If a welding robot's shoulder runs past its limit at full speed, something has to stop the arm without breaking a casting. This piece stands on the fixed side, 107 mm from the shoulder axis, in the path of a rib on the arm.

- Socket: Ø30, 42 mm deep, in ductile iron, with a Ø10 hole behind it.
- The rib passes from 20 mm above the socket's face upward, and bears hardest at 28 mm. Stay below 50 mm.
- A urethane sleeve softens light touches: bore 21.5, outside 30, 20 mm long. It must sit where the rib strikes.
- Energy of one full-speed crash: about 860 J. The arm may overrun by 10° at most.
- The socket must not see more than 75 kN.
- After a crash the piece is replaced on site.
- 800 a year, plus spares.

860 J is too much for a spring or a pad in this space, so the pin itself bends and is thrown away. That calls for a soft, tough steel: S355, turned, and not hardened.

From the face to 20 mm above it runs the root, which is turned down from the Ø30 of the socket to suit its bar. At the full Ø30 the pin would yield at the face, with a plastic moment of 30³/6 × 355 = 1.6 kN m; at this thickness the standard asks for only 345 MPa, which bar usually exceeds. With the force 28 mm up, that is 57 kN as the bend begins. At 107 mm radius it would brake with 6.1 kN m, so 860 J would take about 8° at most, and bend the pin by nearly 30°. Before that, the rib crushes the sleeve's 4 mm of rubber, which adds 2° to the overrun.

So far over, S355 hardens toward its tensile strength, 470 to 630 MPa, and the force would climb to between 76 and 101 kN, up to 26 kN more than the socket may see. The root is therefore only as thick as 74 kN allows at the tensile strength on the bar's certificate, rounded down to 0.1 mm. The program draws it for 550 MPa, the middle of the range: Ø28.2, which ends at 28.2³/6 × 550 / 28 = 73 kN. For each lot of bar, the certificate's figure goes into the program before the pins are turned. A short cone with a 1.5 mm radius, sunk just below the face, leads from the shank to the root. The hardest bar needs Ø27, which gives 27³/6 × 630 / 28 = 74 kN. The softest would give way too far at Ø27: at a mean of 345 and 470 MPa it gives 48 kN and just under 10°, or nearly 12° of overrun with the sleeve. It needs Ø29.7, which ends at 73 kN and, at a mean of 64 kN, takes 7.3°, or 9.4° with the sleeve. A hard bar with a low yield would also give way too far: 345 and 630 MPa at Ø27 give a mean of 57 kN, and 10.2° with the sleeve. So the certificate must also show a yield of at least 0.65 of the tensile strength, which keeps the overrun within 9.8°. Both margins are thin, so sample pins must first be bent in a press, with their sleeves on.

Above 20 mm the pin steps down to Ø22 for the sleeve, which grips it by 0.5 mm and rests on the step. The neck sees only 8 mm of lever, 0.59 kN m at 74 kN, and can take 0.63 in bending alone. But 74 kN also shears its 380 mm² with 195 MPa, and S355 yields in shear at about 205, so under both the neck gives too, until it hardens. The sample pins must show that most of the bend stays in the root, and that the neck does not shear off; at the 101 kN of a full Ø30, the neck would give far more. The pin ends level with the sleeve at 40 mm.

The shank is 0.04 mm oversize and pressed in. A bent pin is driven out through the hole behind.

CAD program (CadQuery, mm):

```python
"""J2 stop pin."""

import math
import cadquery as cq

SEAT_FIT = 0.04

STOP_SHANK, STOP_HEAD, STOP_SLEEVE = 30, 22, (21.5, 30, 20)  # the sleeve: bore, outside, length
J2_STOP_SUNK = 42
J2_STOP_HEIGHT = 40
BAR_STRENGTH = 550  # MPa, the middle of S355's range; for each lot, put in the tensile strength from the bar's certificate
J2_STOP_FORCE, J2_STOP_LEVER = 74000, 28  # N at the end of the bend, and how far above the socket's face the rib bears
J2_STOP_ROOT = math.floor(10 * (6 * J2_STOP_LEVER * J2_STOP_FORCE / BAR_STRENGTH) ** (1 / 3)) / 10  # the diameter that bends
J2_STOP_PIN = [
    (0, -J2_STOP_SUNK),
    (STOP_SHANK + SEAT_FIT, -J2_STOP_SUNK),
    (STOP_SHANK + SEAT_FIT, -2),
    (J2_STOP_ROOT, -0.5),
    (J2_STOP_ROOT, J2_STOP_HEIGHT - STOP_SLEEVE[2]),
    (STOP_HEAD, J2_STOP_HEIGHT - STOP_SLEEVE[2]),
    (STOP_HEAD, J2_STOP_HEIGHT),
    (0, J2_STOP_HEIGHT),
]  # (diameter, z)

result = (
    cq.Workplane("XZ")
    .polyline([(d / 2, z) for d, z in J2_STOP_PIN])
    .close()
    .revolve(360, (0, 0, 0), (0, 1, 0))
    # both ends
    .faces("<Z or >Z")
    .edges()
    .chamfer(1)
    # the root, where the shank's cone meets the bending diameter
    .edges(cq.selectors.NearestToPointSelector((0, 0, -0.5)))
    .fillet(1.5)
)
```
